- Roof of a small drone's body. It closes four arm roots from above and carries the instruments.
- Coordinates in mm from the body centre, x left, y to the tail.
- Arm screws, M3, mirrored in x: (53.1, -59.9), (46.8, -73.5), (38.2, -61.2), (42.8, 84.9), (47.9, 70.8), (33.1, 73.4); keys 3.6 wide, 1.4 high, 10 inward from (55.4, -69.2) and (51, 79.9); arms leave sideways.
- M3 above: lidar standoffs (±38, -34), (±38, 56); converter (±23.5, -78 ±15.5).
- M3 below: nose standoffs (±14, -96); camera mount (0, -140), (0, -114), (0, -96), (0, -75); rangefinder (72 ±13.7, 4 ±19); floor lamp, 50 across, with 2.9 tapping screws at (-66, 3 ±21).
- Computer dampers with 6.5 necks: (±35.5, -17), (±35.5, 41).
- Battery stop pegs, 3.6: (±15, -8).
- Leads: rangefinder plug, 10 x 11, on top at (82, 41); supply and dimmer leads cross at (-17, -78); two USB leads, 3.2 thick, tied down on top at (-21, 103).
- A hot speed controller lies below (0, -40).
- Propellers sweep 101.5 round (±175, ±125).
- Loads: 360 N in plane from an arm; 50 N knocks on camera and lidar.
- 10 yearly.

This is a flat part with many holes, needed ten times a year. I drill and rout it from 1.6 mm glass laminate, which needs no tool of its own and doesn't short the boards that stand on it.

The instruments at the sides set the outline. A wing on the left reaches x = 91 for the rangefinder, and one on the right reaches x = -80 for the floor lamp. The left wing's rear corner, with a tab for a plug, still keeps about 15 mm from the propeller sweep. The nose runs out to y = -153 and covers the whole camera mount.

Windows take out laminate that carries little. The one over the speed controller lets its heat rise, and others pass leads. The strips between them keep the arm roots joined.

Key slots 4 mm wide are open at the edge so that an arm slides out. A 14 mm hole takes a rubber grommet where leads cross the plate.

The model, in build123d:

```python
"""Top plate."""

from build123d import *

ROTOR_X, ROTOR_Y = 175, 125
FRONT_SWEEP, REAR_SWEEP = 25, 20
PLATE_T = 1.6
PAD_Z = 100
M3_CLEAR = 3.4
ARM_L = 156
ROOT_L = 24
ROOT_W = 26
ROOT_X = ROOT_L - ARM_L
ROOT_INSERTS = [(-138, 7.5), (-138, -7.5), (-151, 0)]
KEY_L = 10
KEY_W = 3.6
KEY_PLAY = 0.2
TIE_T = 1
TOP_HALF_W = 44
TOP_OUTLINE = [(10, -153), (20, -142), (29, -102), (33, -85)], [(TOP_HALF_W, -44), (TOP_HALF_W, 56)], [(33, 97), (27, 114)]
PLATE_R = 4
NOSE_POSTS, NOSE_HOLES, NOSE_HOLE_D = [(14, -96), (-14, -96)], [(16, -113), (-16, -113)], 7
DECK_POSTS = [(x, y) for x in (38, -38) for y in (-34, 56)]
ROOF_WINDOWS = [((0, -33), (44, 36)), ((0, 16), (61, 28)), ((0, 31), (44, 58)), ((67, 4), (32, 26)), ((17, -78), (14, 20)), ((5, 99), (30, 16)), ((-62, -7), (24, 11))]  # middle and size
GROMMET_AT = (-17, -78)  # the grommet passes the plugs of both its leads
RUBBER_GROMMET_HOLE = 14  # hole in the panel
USB_LEAD_D = 3.2
TAIL_TIE = (-21, 103)
TAIL_TIE_HOLE = 3.2
DAMPERS = [(x, y) for x in (35.5, -35.5) for y in (-17, 41)]
DAMPER_NECK = 6.5
PIVOT_Y = -127
MOUNT_INSERTS = [(0, y) for y in (-13, 13, 31, 52)]
RANGE_AT, RANGE_HOLES = (72, 4), [(x, y) for x in (13.7, -13.7) for y in (19, -19)]
RANGE_PLUG_AT, RANGE_PLUG = (82, 41), (10, 11, 5)
CONVERTER_Y = -78
CONVERTER_HOLES = [(x, y) for x in (23.5, -23.5) for y in (15.5, -15.5)]
LAMP_AT = (-66, 3)
HOLDER_D = 50
HOLDER_SCREWS = [(0, 21), (0, -21)]
STOP_Y = -5
STOP_PEGS = [(15, -3), (-15, -3)]
PEG_HOLE = 4
ARMS = [Pos(ROTOR_X, -ROTOR_Y, PAD_Z) * Rot(0, 0, -FRONT_SWEEP), Pos(-ROTOR_X, -ROTOR_Y, PAD_Z) * Rot(0, 0, 180 + FRONT_SWEEP),
        Pos(-ROTOR_X, ROTOR_Y, PAD_Z) * Rot(0, 0, 180 - REAR_SWEEP), Pos(ROTOR_X, ROTOR_Y, PAD_Z) * Rot(0, 0, REAR_SWEEP)]


def spot(place, x, y, z=0):
    """A point of a placed piece, in the craft's frame."""
    return tuple((place * Pos(x, y, z)).position)


def shifted(points, x=0, y=0):
    return [(a + x, b + y) for a, b in points]


def plate_outline(nose, waist, tail):
    """Both halves, with an ear over each arm's root."""
    front, rear = ([spot(arm, ROOT_X - KEY_PLAY, s * ROOT_W / 2)[:2] for s in (-1, 1)] for arm in (ARMS[0], ARMS[3]))
    half = [*nose, *front, *waist, *rear, *tail]
    return [*half, *[(-x, y) for x, y in reversed(half)]]


ARM_SCREWS = [spot(arm, x, y)[:2] for arm in ARMS for x, y in ROOT_INSERTS]
CONVERTER_POSTS = shifted(CONVERTER_HOLES, y=CONVERTER_Y)
RANGE_POSTS = shifted(RANGE_HOLES, *RANGE_AT)
KEY_SLOTS = [Pos(0, 0, -PAD_Z) * arm * Pos(ROOT_X, 0) for arm in ARMS]  # open, so that an arm slides out between the plates
PEG_HOLES, TAIL_TIE_PITCH = shifted(STOP_PEGS, y=STOP_Y), 2 * USB_LEAD_D + TIE_T

with BuildPart() as plate:
    with BuildSketch() as outline:
        Polygon(*plate_outline(*TOP_OUTLINE), align=None)
        with Locations((0, RANGE_AT[1])):  # wing for the rangefinder
            Rectangle(RANGE_AT[0] + 19, 49, align=(Align.MIN, Align.CENTER))
        with Locations((RANGE_AT[0] + 19, RANGE_PLUG_AT[1] + RANGE_PLUG[1] / 2)):  # tab for its plug
            Rectangle(16, 24, align=(Align.MAX, Align.MAX))
        with Locations((0, LAMP_AT[1])):  # wing for the floor light
            Rectangle(14 - LAMP_AT[0], HOLDER_D + 2, align=(Align.MAX, Align.CENTER))
        fillet(outline.vertices(), PLATE_R)
        with Locations(KEY_SLOTS):
            SlotOverall(2 * (KEY_L + 1), KEY_W + 2 * KEY_PLAY, mode=Mode.SUBTRACT)
        for at, size in ROOF_WINDOWS:  # air for the speed controller, ways for the leads
            with Locations(at):
                RectangleRounded(*size, 5, mode=Mode.SUBTRACT)
    extrude(amount=PLATE_T)
    with Locations(*ARM_SCREWS, *NOSE_POSTS, *DECK_POSTS, *CONVERTER_POSTS, *RANGE_POSTS, *shifted(MOUNT_INSERTS, y=PIVOT_Y), *shifted(HOLDER_SCREWS, *LAMP_AT)):
        Hole(M3_CLEAR / 2)
    with Locations(DAMPERS):
        Hole(DAMPER_NECK / 2)
    with Locations(NOSE_HOLES):
        Hole(NOSE_HOLE_D / 2)
    with Locations(PEG_HOLES):
        Hole(PEG_HOLE / 2)
    with Locations(GROMMET_AT):
        Hole(RUBBER_GROMMET_HOLE / 2)
    with Locations(TAIL_TIE), GridLocations(TAIL_TIE_PITCH, 0, 2, 1):
        Hole(TAIL_TIE_HOLE / 2)

result = plate.part
```
